A mower's caster wheel runs on a fixed axle, and this piece closes the well over the axle's screw. Measured outward from the wheel's middle plane, the well's floor lies at 15 mm and the wheel's face at 24 mm. The well is 25 mm wide at its floor and narrows to 24 mm between 17.7 and 23.3 mm. Inside it stand a 15 mm washer and a screw head that reaches 19.3 mm. Grass and mud press against the outside. Service staff must be able to remove the piece with a screwdriver, and 40,000 are needed a year.

The narrow part of the well is a ready-made catch, so the cap snaps in behind it. It is a cup with a 1.4 mm face flush with the wheel, so it doesn't gather grass, and a skirt that stands on the well's floor.

A bead of 24.9 mm diameter on the skirt passes the 24 mm neck and opens out below it. A closed ring would be stiff there, so eight slits divide the skirt into fingers. Each bends by 0.45 mm over roughly 5.6 mm. At 1.1 mm thickness this strains it by about 1.5 × 1.1 × 0.45 / 5.6² = 2.4%, which suits PP.

Inside, 3.3 mm remain above the screw head. A slot of 1.2 × 4 mm near the edge takes the screwdriver's tip. The piece is injection moulded.

The part in FreeCAD (millimetres):

```python
"""Caster cap."""

import math
import FreeCAD as App
import Part
from FreeCAD import Vector

CASTER_HALF = 24
CASTER_HUB, CASTER_CAP = 15, 24


def slope(degrees):
    return math.tan(math.radians(degrees))


def rib(a, b, start, end, root=1.8):
    """A drafted rib along X from a to b."""
    foot = root / 2
    head = foot - (end - start) * slope(0.6)
    section = [Vector(a, -foot, start), Vector(a, foot, start), Vector(a, head, end), Vector(a, -head, end)]
    return Part.Face(Part.makePolygon(section + section[:1])).extrude(Vector(b - a, 0, 0))


well = CASTER_CAP / 2
profile = [Vector(x, 0, z) for x, z in (
    (0, CASTER_HALF), (well - 0.45, CASTER_HALF), (well - 0.15, CASTER_HALF - 0.3), (well - 0.08, CASTER_HUB + 2.7),
    (well + 0.45, CASTER_HUB + 2.2), (well + 0.45, CASTER_HUB + 1.7), (well - 0.3, CASTER_HUB), (well - 1.1, CASTER_HUB),
    (well - 1.25, CASTER_HALF - 1.4), (0, CASTER_HALF - 1.4))]
cap = Part.Face(Part.makePolygon(profile + profile[:1])).revolve(Vector(0, 0, 0), Vector(0, 0, 1), 360)

# slits make eight fingers of the skirt
slit = rib(well - 2, well + 2, CASTER_HUB - 1, CASTER_HALF - 1.4, 2.4)
for a in range(20, 360, 45):
    cap = cap.cut(slit.rotated(Vector(0, 0, 0), Vector(0, 0, 1), a))

cap = cap.cut(Part.makeBox(1.2, 4, 3, Vector(well - 3.6, -2, CASTER_HALF - 2)))  # slot to prise it out by

result = cap.removeSplitter()
Part.show(result)
```
